The upright grip of a winch handle rolls on two bearings around a fixed spindle. Heights are from the underside of the aluminium boss that holds it.
- Boss: 12 mm bore, 16 mm long, with a 0.5 mm chamfer at the top and a 0.9 mm countersink (90 degrees) underneath. Nothing may stick out below.
- Lower bearing sleeve: 14.15 mm bore, from +16 to +22.6. Upper sleeve: 9.65 mm bore, from +115.8 to +122.4. Both slide on.
- A cap rests on the spindle's end at +122.5, held by an M5 countersunk screw that reaches 12 mm in.
- The hand pushes sideways with 500 N at +67.5, at worst, and may lift with 200 N. No permanent bend, and no loosening.
- Sea air and spray, for years.

Yearly quantity: 20,000.

The worst section is where the spindle leaves the boss: 500 N × 51.5 mm on 12 mm diameter is 152 MPa. Cold-drawn 316 bar, at 380 MPa or more, carries that and stands the salt. It is turned from bar.

The tenon is 12.02 mm, a light press in the bore, and a 14 mm shoulder sets its depth. An R0.5 fillet under the shoulder lies in the bore's chamfer. Below, the end is drilled 9 mm wide, which leaves a 1.5 mm wall that flares easily into the countersink. It holds against lifting and ends flush.

Above, the body is 14 mm for the lower sleeve and steps down to 9.5 mm for the last 10 mm, so the step stays 3.3 mm clear of the upper sleeve. The end has an M5 thread 15 mm deep, 3 mm more than the screw needs, in an 18 mm pilot hole. Chamfers at the step and tip help the sleeves on.

CAD program (CadQuery, mm):

```python
"""Spindle."""

from math import radians, tan
import cadquery as cq

DRIVE_L = 22
PLATE_T = 2
LOCK_PLAY = 0.5
RIVET_H = 1.2
DRIVE_Z = RIVET_H + PLATE_T + LOCK_PLAY
SEAT_Z = DRIVE_Z + DRIVE_L  # rests on the winch top
BOSS_RISE = 15
BOSS_H = 16
BOSS_Z = SEAT_Z + BOSS_RISE
BOSS_TOP = BOSS_Z + BOSS_H
GRIP_H = 107
CAP_SUNK = 2
SPINDLE_D, TENON_D, SHOULDER_R, CHAMFER = 14, 12, 0.5, 0.5
TIGHT = 0.02  # a light press in the anodised seat, which stays elastic at 500 N on the grip
FLARE, FLARE_BORE, FLARE_DEPTH = 0.9, 9, 2.5  # hollow end, riveted over
SPIGOT_D, SPIGOT_L, SPIGOT_EDGE = 9.5, 10, 0.3  # carries the upper bearing
FOOT_GAP = 1.5
GRIP_Z = BOSS_TOP + FOOT_GAP
CAP_Z = GRIP_Z + GRIP_H - CAP_SUNK
SPINDLE_L = CAP_Z - BOSS_Z
SCREW_D = 5
SCREW_PITCH = 0.8
SCREW_HOLE = 5.5
THREAD_DEPTH, PILOT_DEPTH, DRILL_POINT = 15, 18, 118


def slope(angle):
    return tan(radians(angle))


def point_length(d):
    return d / 2 / slope(DRILL_POINT / 2)


r, tenon, bore, pilot = SPINDLE_D / 2, (TENON_D + TIGHT) / 2, FLARE_BORE / 2, (SCREW_D - SCREW_PITCH) / 2
spigot, step = SPIGOT_D / 2, SPINDLE_L - SPIGOT_L

spindle = (
    cq.Workplane("XZ")
    .moveTo(0, FLARE_DEPTH + point_length(FLARE_BORE))
    .lineTo(bore, FLARE_DEPTH)
    .lineTo(bore, FLARE)
    .lineTo(bore + FLARE, 0)
    .lineTo(tenon + FLARE, 0)
    .lineTo(tenon, FLARE)
    .lineTo(tenon, BOSS_H - SHOULDER_R)
    .tangentArcPoint((SHOULDER_R, SHOULDER_R))
    .lineTo(r, BOSS_H)
    .lineTo(r, step - CHAMFER)
    .lineTo(r - CHAMFER, step)
    .lineTo(spigot + SHOULDER_R, step)
    .tangentArcPoint((-SHOULDER_R, SHOULDER_R))
    .lineTo(spigot, SPINDLE_L - SPIGOT_EDGE)
    .lineTo(spigot - SPIGOT_EDGE, SPINDLE_L)
    .lineTo(0, SPINDLE_L)
    .close()
    .revolve(360, (0, 0), (0, 1))
)

screw_hole = (
    cq.Workplane("XZ", origin=(0, 0, SPINDLE_L))
    .polyline([
        (0, 0), (0, -PILOT_DEPTH - point_length(2 * pilot)), (pilot, -PILOT_DEPTH), (pilot, -THREAD_DEPTH),
        (SCREW_D / 2, -THREAD_DEPTH), (SCREW_D / 2, (SCREW_D - SCREW_HOLE) / 2), (SCREW_HOLE / 2, 0),
    ])
    .close()
    .revolve(360, (0, 0), (0, 1))
)

result = spindle.cut(screw_hole)
```
